When a portable monitor is brought to its magnetic stand, this piece must guide it to the centre from up to 4 mm aside, then carry its weight of 10.6 N while it turns to portrait and back. It is fixed on the flat face of the stand's aluminium head, which is 5 mm thick, inside a 39.6 mm circle left free by the magnets. Round this piece the face bears a 1 mm thick PTFE pad with a 39 mm hole. The monitor's anodised back lies on the pad, 1 mm ahead of the head's face, and has a conical recess there: 38.2 mm at its mouth, narrowing at 45° over a depth of 4.2 mm. When the stand folds, an aluminium arm comes to lie 5 mm from the head's face and must not be scratched. Indoors; 20,000 a year.

Sliding on anodised aluminium without marking it suggests acetal, and the yearly number suits moulding.

The cone is 38 mm across at the level of the monitor's back, so it sits in the recess with 0.1 mm of play all round. Its flank runs at 45° over 4 mm of height, which gives the 4 mm of guidance. Below the flank a straight 1 mm rim reaches down to the head. The total of 5 mm just meets the folded arm, with plastic against its finish.

The inside is hollow to keep the walls even for moulding: the top is 1.8 mm thick and the skirt about 2 mm. A 9.5 mm hub in the middle stands on the head and takes the clamping of one countersunk M3 screw. The screw's head is sunk 1.2 mm below the top, so that it cannot touch the arm.

CAD program (FreeCAD, mm):

```python
"""Centring cone. Leads the display home and carries its weight; z = 0 is the pad's face, where the monitor's back lies; the head's face is at z = -1."""

import FreeCAD as App
import Part
from FreeCAD import Vector

CONE_D = 38
CONE_H = 4
CONE_WALL = 1.8
HUB_D, HUB_HOLE, HUB_SINK = 9.5, 3.4, 1.2
CSK_HEAD_D = 6.72
PAD_T = 1

r, under, hub = CONE_D / 2, CONE_H - CONE_WALL, HUB_D / 2
points = [
    (0, -PAD_T), (hub - 0.2, -PAD_T), (hub, under),
    (r - CONE_WALL - PAD_T - under, under), (r - CONE_WALL, -PAD_T), (r, -PAD_T), (r, 0),
    (r - CONE_H, CONE_H), (0, CONE_H),
]
profile = Part.makePolygon([Vector(x, 0, z) for x, z in points + points[:1]])
cone = Part.Face(profile).revolve(Vector(0, 0, 0), Vector(0, 0, 1), 360)

seat = CONE_H - HUB_SINK
csk_r = CSK_HEAD_D / 2
cone = cone.cut(Part.makeCylinder(csk_r + 0.1, HUB_SINK, Vector(0, 0, seat)))
cone = cone.cut(Part.makeCylinder(HUB_HOLE / 2, CONE_H + PAD_T, Vector(0, 0, -PAD_T)))
# 90 degree countersink: as deep as its radius
cone = cone.cut(Part.makeCone(0, csk_r, csk_r, Vector(0, 0, seat - csk_r)))

result = cone
Part.show(result)
```
